This is the undriven roller of a light conveyor with a PVC belt 148 mm wide that runs at 8 m/min. Two side rails stand with their inner faces 77 mm either side of the belt's centre and their outer faces at 97 mm. They end 12 mm short of the roller's axis. A 6001 bearing (12 mm bore, 8 mm wide) sits outside each rail, starting at 97 mm, and takes about 200 N from the belt's tension. The driven roller at the other end is 56 mm in diameter and the belt must run level. The belt should stay central by itself once it has been set. Small steel rings, wet with coolant, ride on it. One is needed for each conveyor, 100 a year.

A level belt fixes the diameter at 56 mm. To keep the belt central, the drum is crowned: the middle 60 mm is cylindrical, and each end tapers by 0.8 mm on the diameter over 45 mm. A belt climbs toward the larger diameter, so it returns to the middle.

The drum is 150 mm long, 1 mm wider than the belt at each side and 2 mm clear of the rails. Beyond the drum it narrows to a 16 mm neck, which passes the ends of the rails with 4 mm to spare and whose shoulder at 97 mm seats the bearing. At 200 N and 26 mm from bearing to drum, the neck sees about 13 MPa.

The whole roller is turned from one 6061 bar, so there are no pressed-in axles to work loose. The 12.01 mm journals are a light press fit in the bearings, and each has a reduced end to start them.

The model, in build123d:

```python
"""Tail roller."""

from build123d import *

HERE = Location()
ADD = Mode.ADD


def outline(corners):
    """A polygon; the third number of a corner is its radius."""
    with BuildSketch() as sketch:
        Polygon(*[c[:2] for c in corners], align=None)
        for x, y, radius in (c for c in corners if len(c) == 3):
            fillet(sketch.vertices().sort_by_distance((x, y, 0))[0], radius)
    return sketch.sketch


def turned(corners, mode=ADD, places=(HERE,)):
    """Revolves a profile of (diameter, z) about the z of each place."""
    with BuildPart() as tool:
        revolve(Plane.XZ * outline([(d / 2, z) for d, z in corners]), Axis.Z)
    with Locations(*places):
        add(tool.part, mode=mode)


ROLLER_D = 56
SIDE_IN = 77
SIDE = (20, 64)
SIDE_OUT = SIDE_IN + SIDE[0]
CROWN = 0.8
TIGHT = 0.01


def roller(right):
    half = lambda end: [(ROLLER_D, 30), (ROLLER_D - CROWN, SIDE_IN - 2), (16, SIDE_IN - 2), (16, SIDE_OUT), (12 + TIGHT, SIDE_OUT), (12 + TIGHT, SIDE_OUT + 7.5), (11.98, SIDE_OUT + 8.2), (11.98, end - 0.5), (11, end), (0, end)]
    turned(half(right) + [(d, -z) for d, z in half(SIDE_OUT + 9.5)[::-1]])


with BuildPart() as drum:
    roller(SIDE_OUT + 9.5)

result = drum.part
```
